Each work table of a small robot runs on a bed that carries its rail and belt drive. Datum: bed middle (x), base front (y), deck surface (z).
- Deck: M5 threads at x ±49, y 60, 240, 410; 4 mm pins, 4.5 high, at x -49, y 90 and 450.
- Rail 15 wide, 420 long: x -9, middle y 270, foot at z 7, M3 every 40. It must lie straight.
- Motor below, face at z 0: x 23, y 466, pilot 38.1, M4 on a 47.14 square.
- Idler plate 26.4 wide, foot at z 4: two M4 at y 78, x 23 ±5.5.
- Slot switches from below at x 23, y 114 and 426: body 12 x 5, M3 at x ±10.5 from it. Their flag passes at z 5.
- End plates at y 28 and 512: M4 at x ±44, z 6.5.
- The saddle passes above z 17 and outside x ±61. Its guide blocks, 32 wide on the rail, pass above z 11, and its belt clamp above z 9.5 from x 23.5 to 37.7.
- Belt pull 100 N, payload 5 kg. 600 a year.

Rail, belt and screws all want different floor heights along the whole length. That is a constant section, and 600 pieces of 484 mm make 290 m a year, which carries an extrusion die. The alloy is 6063-T6.

The section is 120 mm wide. Its floor is 7 mm under the rail, with a shoulder standing 2 mm higher that the rail lies against. A channel 27 mm wide drops to 4 mm for the idler plate and lets the switch flag pass. Ledges 11 mm thick take the M5 screws, and the outer rims end at 16 mm, 1 mm under the saddle.

An extruded face is not straight enough for a rail, so seat and shoulder are milled, in the same clamping as all holes from above. The front pin has a round hole of 4.03 mm and places the bed. The rear pin stands in a slot 6 mm long, so it only aims the bed and forgives 1 mm of pitch error either way.

CAD program (FreeCAD, mm):

```python
"""Y bed."""

import FreeCAD as App
import Part
from FreeCAD import Vector

BACK = Vector(0, 1, 0)
FRONT = Vector(0, -1, 0)
UP = Vector(0, 0, 1)
BOTH = (-1, 1)
PITCH = {3: 0.5, 4: 0.7, 5: 0.8, 8: 1.25}  # ISO coarse threads
TAP_DRILL = {3: 2.5, 4: 3.3, 5: 4.2, 8: 6.8}
CLEAR = {3: 3.4, 4: 4.5, 5: 5.5, 8: 9}
PIN_SLIP = 4.03
Y_TRAVEL = (-12, 288)
CHANNEL_Z = 4
CHANNEL_W = 27
FLAG_W = 10
TENSIONER_SCREWS = [(26, s * 5.5) for s in BOTH]
SENSOR_HOLE = 13.5
SENSOR_EARS = 10.5
SENSOR_PAST = FLAG_W / 2 + 1  # the flag cuts the switch's beam 1 mm beyond the travel, before the saddle's buffer meets the end plate
MOTOR_PITCH = 47.14
MOTOR_PILOT = 38.1
MOTOR_HOLES = [(a * MOTOR_PITCH / 2, b * MOTOR_PITCH / 2) for a in BOTH for b in BOTH]
RAIL = {9: (6.5, 20, 3.5), 12: (8, 25, 4.5), 15: (10, 40, 4.5)}
Y_W = 120
Y_H = 32
Y_FRONT = 20
Y_BACK = 520
Y_END_T = 8
BED_Y = (Y_FRONT + Y_END_T, Y_BACK - Y_END_T)
BED_FLOOR = 7
BED_LEDGE = 11
BED_WALL = 16
BED_SCREWS, BED_PINS = [(s * 49, y) for s in BOTH for y in (60, 240, 410)], [(-49, y) for y in (90, 450)]
BED_SLOT = 6  # the front pin places the bed; the rear one stands in a slot and only aims it
BED_PORTS = [(s * 44, 6.5) for s in BOTH]
Y_RAIL_X, Y_RAIL_Y, Y_RAIL_L, Y_BELT_X, Y_MOTOR, Y_IDLER = -9, 270, 420, 23, 466, 52  # for the stock belt of 900
SADDLE_Y = 132
Y_SENSORS = [SADDLE_Y + end + s * SENSOR_PAST for s, end in zip(BOTH, Y_TRAVEL)]


def bar(x0, x1, z0, z1, r=0):
    """A bar along the whole bed, its long edges rounded by r."""
    length = BED_Y[1] - BED_Y[0]
    shape = Part.makeBox(abs(x1 - x0), length, z1 - z0, Vector(min(x0, x1), BED_Y[0], z0))
    if r:
        shape = shape.makeFillet(r, [e for e in shape.Edges if e.BoundBox.YLength > length / 2])
    return shape


def drilled(shape, way, points, d, depth):
    return shape.cut([Part.makeCylinder(d / 2, depth, Vector(*p), way) for p in points])


def tapped(shape, way, points, m, depth, blind=False):
    shape = drilled(shape, way, points, m, depth)
    if blind:
        shape = drilled(shape, way, points, TAP_DRILL[m], depth + 2 * PITCH[m])
    return shape


def rail_holes(size, length, middle=0):
    pitch = RAIL[size][1]
    count = int((length - 10) // pitch) + 1
    return [middle + (k - (count - 1) / 2) * pitch for k in range(count)]


def slot(x, y, length, width, height):
    """An upright slot, long in y."""
    r = width / 2
    h = (length - width) / 2
    a, b = Vector(x + r, y - h, 0), Vector(x + r, y + h, 0)
    c, d = Vector(x - r, y + h, 0), Vector(x - r, y - h, 0)
    wire = Part.Wire([
        Part.LineSegment(a, b).toShape(),
        Part.Arc(b, Vector(x, y + h + r, 0), c).toShape(),
        Part.LineSegment(c, d).toShape(),
        Part.Arc(d, Vector(x, y - h - r, 0), a).toShape(),
    ])
    return Part.Face(wire).extrude(Vector(0, 0, height))


bed = bar(-Y_W / 2, Y_W / 2, 0, BED_WALL, 0.5)
bed = bed.cut(bar(4 - Y_W / 2, Y_W / 2 - 4, BED_LEDGE, Y_H, 0.5))
bed = bed.cut(bar(-39.5, 39.5, BED_FLOOR, Y_H, 0.5))
bed = bed.cut(bar(Y_BELT_X - CHANNEL_W / 2, Y_BELT_X + CHANNEL_W / 2, CHANNEL_Z, Y_H))
bed = bed.fuse(bar(Y_RAIL_X - 11, Y_RAIL_X - 7.5, 1, BED_FLOOR + 2))  # the rail's shoulder
for s in BOTH:
    bed = bed.cut(bar(s * (Y_W / 2 - 2), s * Y_W, 3, 6.5, 0.5))
bed = bed.removeSplitter()

for y, way in zip(BED_Y, (BACK, FRONT)):
    bed = tapped(bed, way, [(x, y, z) for x, z in BED_PORTS], 4, 10, blind=True)
bed = drilled(bed, UP, [(x, y, 0) for x, y in BED_SCREWS], CLEAR[5], BED_LEDGE)
bed = drilled(bed, UP, [(x, y, 0) for x, y in BED_PINS[:1]], PIN_SLIP, BED_LEDGE)
bed = bed.cut(slot(*BED_PINS[1], BED_SLOT, PIN_SLIP, BED_LEDGE))
bed = tapped(bed, UP, [(Y_RAIL_X, y, 0) for y in rail_holes(15, Y_RAIL_L, Y_RAIL_Y)], 3, BED_FLOOR)
bed = tapped(bed, UP, [(Y_BELT_X + x, Y_MOTOR + y, 0) for x, y in MOTOR_HOLES], 4, BED_LEDGE)
bed = drilled(bed, UP, [(Y_BELT_X, Y_MOTOR, 0)], MOTOR_PILOT + 0.1, BED_LEDGE)
bed = tapped(bed, UP, [(Y_BELT_X + v, Y_IDLER + u, 0) for u, v in TENSIONER_SCREWS], 4, CHANNEL_Z)
bed = drilled(bed, UP, [(Y_BELT_X, y, 0) for y in Y_SENSORS], SENSOR_HOLE, CHANNEL_Z)
bed = tapped(bed, UP, [(Y_BELT_X + s * SENSOR_EARS, y, 0) for y in Y_SENSORS for s in BOTH], 3, CHANNEL_Z)

result = bed.removeSplitter()
Part.show(result)
```
